Design the centre of a driven front wheel for a 0.75 kg classroom robot. Its hollow rubber tyre is 32 mm wide; the beads at both ends are 2.2 mm wide and 40.4 mm across inside. Measured from the wheel's middle plane, the gearmotor's shaft ends 11.2 mm inboard. It is 5.4 mm thick with two flats 3.7 mm apart and has a hole for a 2.2 x 6.5 tapping screw with a 4.2 mm head, driven from outside. The gearbox face lies 20.2 mm inboard, with a ring 0.4 mm high round the shaft. The motor gives at most 0.08 N m. Production is 10,000 a year, and mass counts.

Polypropylene is light and tough, and the wheel can be moulded between two halves that part in the middle of its web. Barrel and ribs slope away from there by 0.6°.

The barrel is 42 mm across at its ends, so the tyre's beads are stretched by 4%. Sixteen ribs, about 0.8 mm high, end 2.2 mm short of each side. The beads lie beyond them and can't creep inward.

The hub reaches inboard to the shaft, since the shaft stops well short of the wheel's middle. Its socket is 8 mm deep, with 0.25 mm of play at the mouth and 0.08 mm at the floor, and ends 0.6 mm before the gearbox's ring. At 0.08 N m the flats press with about 2 MPa on average. The screw clamps a 1.5 mm floor and is reached through the open hub.

The 1.2 mm web has six windows of 8 mm, and between them stand six spokes, 1 to 1.2 mm thick and 6 mm high.

CAD program (build123d, mm):

```python
"""Rim."""

from math import radians, tan
from build123d import *

MOTOR_X = 27  # inner face of the gearboxes
TYRE_W = 32
WHEEL_X = 66
RIM_R, RIM_WALL, RIM_WEB, WHEEL_DRAFT = 21, 1, 1.2, 0.6
RIM_RIBS, RIM_RIB_W, RIM_RIB_H = 16, 1, 1
BEAD_W = 2.2
HUB_R, HUB_BORE, HUB_SEAT, HUB_FLOOR, HUB_PLAY = 4.1, 5.4, 8, 1.5, 0.25
SPOKES, SPOKE_T, SPOKE_H, WINDOW_D, WINDOW_R = 6, 1, 6, 8, 13
TT_T = 18.8
TT_SHAFT, TT_FLAT, TT_OUT = 5.4, 3.7, 9
SHAFT_END = MOTOR_X + TT_T + TT_OUT - WHEEL_X  # from the wheel's middle


def wheel_centre(barrel):
    """Hub, web and spokes inside a barrel, whose section runs from the web's outer face round to its inner one. The axle is z, pointing outward."""
    nose, floor, web, draft = SHAFT_END - HUB_SEAT, SHAFT_END + HUB_FLOOR, RIM_WEB / 2, tan(radians(1))
    with BuildPart() as centre:
        with BuildSketch(Plane.XZ) as section:
            Polygon(*barrel[::-1], (HUB_BORE / 2 + 0.3, web), (HUB_BORE / 2, floor), (0, floor), (0, nose), (HUB_R, nose), (HUB_R - draft * nose, -web), align=None)
            fillet([v for v in section.vertices() if abs(abs(v.Y) - web) < 1e-6], 0.6)
        revolve(axis=Axis.Z)
        with BuildSketch(Plane.XY.offset(web)):
            with PolarLocations((HUB_R + RIM_R - 1) / 2, SPOKES):
                Rectangle(RIM_R - 1 - HUB_R, SPOKE_T + 0.2)
        extrude(amount=SPOKE_H, taper=1)
        with PolarLocations(WINDOW_R, SPOKES, start_angle=180 / SPOKES):
            Cylinder(WINDOW_D / 2, 2 * RIM_WEB, mode=Mode.SUBTRACT)
        with BuildSketch(Plane.XY.offset(nose)):  # takes the TT shaft: 5.4 with flats 3.7 apart
            Circle((TT_SHAFT + HUB_PLAY) / 2)
            Rectangle(TT_FLAT + HUB_PLAY, 2 * TT_SHAFT, mode=Mode.INTERSECT)
        extrude(amount=HUB_SEAT, taper=0.6, mode=Mode.SUBTRACT)
        chamfer(centre.faces().sort_by(Axis.Z)[0].inner_wires()[0].edges(), 0.4)
        Cylinder(1.2, TYRE_W, mode=Mode.SUBTRACT)
    return centre.part


WHEEL_SLOPE = tan(radians(WHEEL_DRAFT))

# Of a front wheel; the tyre's beads lie at both ends of a ring of ribs
half, land, inside = TYRE_W / 2, TYRE_W / 2 - BEAD_W, RIM_R - RIM_WALL
side = [(inside - WHEEL_SLOPE * half, RIM_WEB / 2), (inside, half), (RIM_R, half)]
centre = wheel_centre([*side, (RIM_R + WHEEL_SLOPE * half, 0), *[(r, -z) for r, z in side[::-1]]])
with BuildPart() as rim:
    add(centre)
    with BuildSketch():
        with PolarLocations(RIM_R + RIM_RIB_H / 4, RIM_RIBS):
            Rectangle(3 * RIM_RIB_H / 2, RIM_RIB_W)
    extrude(amount=land, both=True, taper=WHEEL_DRAFT)

result = rim.part
```
